Four M5 screws hold a servo to an 8 mm plate with slots, and their threads are to be in one piece behind it that also lets a fitter pull the motor along to tension a belt. Take the motor's axis and the plate's rear face as datum. The screws lie on a 63.6 mm square and reach 6 mm past the face. A clamp collar 45 mm across turns in the middle. A belt wheel runs 10 mm behind the face, and cover walls lie 40 mm above and below the axis. On the side away from that wheel, a fixed ear stands 39.9 mm from the axis; an M4 screw passes through it, 4 mm behind the face, and must pull with 360 N. The motor moves 1.5 mm either way. 500 a year.

One piece with all four threads replaces four loose nuts and gives the tensioning screw something to pull on.

It is laser-cut from 8 mm S235, tapped and zinc plated. The thickness leaves 2 mm to the belt wheel and puts the M4 thread in the middle of the edge. Steel gives the M5 screws a sound thread in their 6 mm of grip.

The shape is a U, 74 mm square, 3 mm clear of the cover above and below. Its arms are 10.5 mm wide, which leaves about 2.7 mm of metal on each side of the M5 threads. The bridge is 12 mm wide, carries the M4 thread and clears the collar by 2.5 mm. It stands 2.9 mm from the ear, more than the 1.5 mm of adjustment. Until the motor screws are in, the M4 screw holds the plate in place.

The part in CadQuery (millimetres):

```python
"""Nut plate. A U round the motor pulley that takes all four motor screws; the jack screw in its bridge holds it until they are in.
The motor's axis is Z. The face at z = 8 bears on the slotted plate's rear face, so z = 0 lies 8 mm behind that datum; +X points to the ear."""

import math
import cadquery as cq

BREAK = 0.3
NUT_PLATE_W, NUT_PLATE_T, NUT_PLATE_R, NUT_ARM_W, NUT_BRIDGE_W, NUT_BAY_R = 74, 8, 4, 10.5, 12, 15
MOTOR_PCD = 90
MOTOR_GRID = MOTOR_PCD / math.sqrt(2)
MOTOR_HOLES = [(a * MOTOR_GRID / 2, b * MOTOR_GRID / 2) for a in (-1, 1) for b in (-1, 1)]

bay = (
    cq.Workplane("XY")
    .box(NUT_PLATE_W - NUT_BRIDGE_W, NUT_PLATE_W - 2 * NUT_ARM_W, NUT_PLATE_T, centered=(False, True, False))
    .edges("|Z and >X")
    .fillet(NUT_BAY_R)
    .translate((-NUT_PLATE_W / 2, 0, 0))
)

part = (
    cq.Workplane("XY")
    .box(NUT_PLATE_W, NUT_PLATE_W, NUT_PLATE_T, centered=(True, True, False))
    .cut(bay)
    .edges("|Z and (<X or >X)")
    .fillet(NUT_PLATE_R)
)

part = (
    part.faces(">Z")
    .workplane(origin=(0, 0, 0))
    .pushPoints(MOTOR_HOLES)
    .cskHole(5, 5 + 2 * BREAK, 90)
)

part = (
    part.faces(">X")
    .workplane(origin=(0, 0, NUT_PLATE_T / 2))
    .cskHole(4, 4 + 2 * BREAK, 90)
)

result = part
```
